A cast aluminium wrist is fastened to its reducer through a 6 mm web at the bottom of a 43 mm bore, by eight M4 cap screws on a 34 mm circle, the first at 22.5° from the forward direction, and the screws' heads, 7 mm across and 4 mm high, must not sink into the aluminium. The joint passes up to 57 N m by friction, for which each screw pulls about 4 kN. A gear turns in front of the web on an axis that points forward, 22 mm from the web's face, and its teeth reach 16.1 mm from that axis; the room is filled with grease, and 400 robots a year each take one piece.

Under a bare M4 head the pressure would be 4000 / 22.6 mm² = 177 MPa, close to what cast aluminium bears before it creeps and the screw goes slack. One steel ring under all eight heads spreads the load over some 770 mm², an average of 42 MPa.

The ring is laser-cut from mild steel and zinc plated. Its 42 mm outside slips down the 43 mm bore, which also centres it roughly. The 25 mm hole leaves 1 mm of steel inside the heads. Eight holes of 4.5 mm follow the screws.

The gear sets the thickness. With 1.9 mm sheet the heads end 16.1 mm from the gear's axis, just outside the sweep of its teeth; since the screws stand to either side of the gear, the true gap is about 0.4 mm. A 3 mm sheet would bring the heads to 15 mm and into the teeth.

The part in FreeCAD (millimetres):

```python
"""Wrist washer."""

import math

import FreeCAD as App
import Part
from FreeCAD import Vector

THIN_PLATE = 1.9
CLEARANCE = {3: 3.4, 4: 4.5, 5: 5.5, 6: 6.6, 8: 9, 10: 11, 12: 13.5, 14: 15.5}


def polar(radius, degrees):
    return radius * math.cos(math.radians(degrees)), radius * math.sin(math.radians(degrees))


def circle_of(pcd, count, start=0):
    return [Vector(*polar(pcd / 2, start + 360 * k / count), 0) for k in range(count)]


J5_OUTPUT_PCD = 34
J5_WASHER = (42, 25)  # spreads the load of the screws on the web

thickness = THIN_PLATE
holes = [Part.makeCylinder(CLEARANCE[4] / 2, thickness, p) for p in circle_of(J5_OUTPUT_PCD, 8, 22.5)]
holes.append(Part.makeCylinder(J5_WASHER[1] / 2, thickness))

piece = Part.makeCylinder(J5_WASHER[0] / 2, thickness)
for hole in holes:
    piece = piece.cut(hole)

result = piece
Part.show(result)
```
